- Supports one edge of a drone's autopilot board on two soft rubber mounts, below a frame plate.
- Datum: midway between the mounts, which stand at x = ±30.5 mm, y = 0. Each buttons into a 4.5 mm hole, and its groove takes a 1.2 mm edge. Its shoulder is 7 mm across.
- Two hanging posts, tapped M3, end on the part's upper face at x = ±30.5, y = 11.
- Screw tips from a power board stand 3.5 mm below that upper face.
- Supply wires for the payload pass underneath, at the outer side of one mount, and must be kept off the autopilot.
- The board weighs 26 g. A landing at 32 g puts about 2 N on each mount.
- 400 a year.

The mounts' groove settles the thickness at 1.2 mm, so this is a flat sheet part. I cut it by laser from 7075-T6, tumble it so that no sharp edge cuts the rubber, and anodise it.

At each end a rounded lug, 9 mm wide, joins a mount's hole to its post's hole 11 mm away. It leaves 1 mm all round the mount's shoulder. The load is small: 2 N x 11 mm on the section beside the screw hole is about 16 MPa.

A 5 mm strip joins the two lugs. It keeps them from turning on their single screws and holds the mounts at their pitch. Its inner corners are rounded to 2 mm. The payload's wires pass beyond its end, under the outer side of one lug, which keeps them down. The screw holes are 3.4 mm. Being flat, the part stays 2.3 mm above the screw tips.

CAD program (CadQuery, mm):

```python
"""Damper rail. The origin lies between its two dampers. It also holds the payload's supply leads down, away from the flight controller."""

import cadquery as cq

M3_CLEAR = 3.4
UPPER_T = 1.2
PLATE_R = 2
DAMPER_AT = (30.5, 23.5)
DAMPER_HOLE = 4.5
RAIL_POST_Y = 34.5
RAIL_W = 5
RAIL_LUG_W = 9

span, reach = 2 * DAMPER_AT[0], RAIL_POST_Y - DAMPER_AT[1]
rail = (
    cq.Workplane("XY")
    .rect(span, RAIL_W)
    .extrude(UPPER_T)
    .pushPoints([(-span / 2, reach / 2), (span / 2, reach / 2)])
    .slot2D(reach + RAIL_LUG_W, RAIL_LUG_W, 90)
    .extrude(UPPER_T)
)
rail = (
    rail.edges("|Z")
    .filter(lambda e: abs(abs(e.Center().y) - RAIL_W / 2) < 1e-4)
    .fillet(PLATE_R)
)
for y, d in ((0, DAMPER_HOLE), (reach, M3_CLEAR)):
    rail = (
        rail.faces(">Z")
        .workplane(origin=(0, 0, 0))
        .pushPoints([(-span / 2, y), (span / 2, y)])
        .hole(d)
    )

result = rail
```
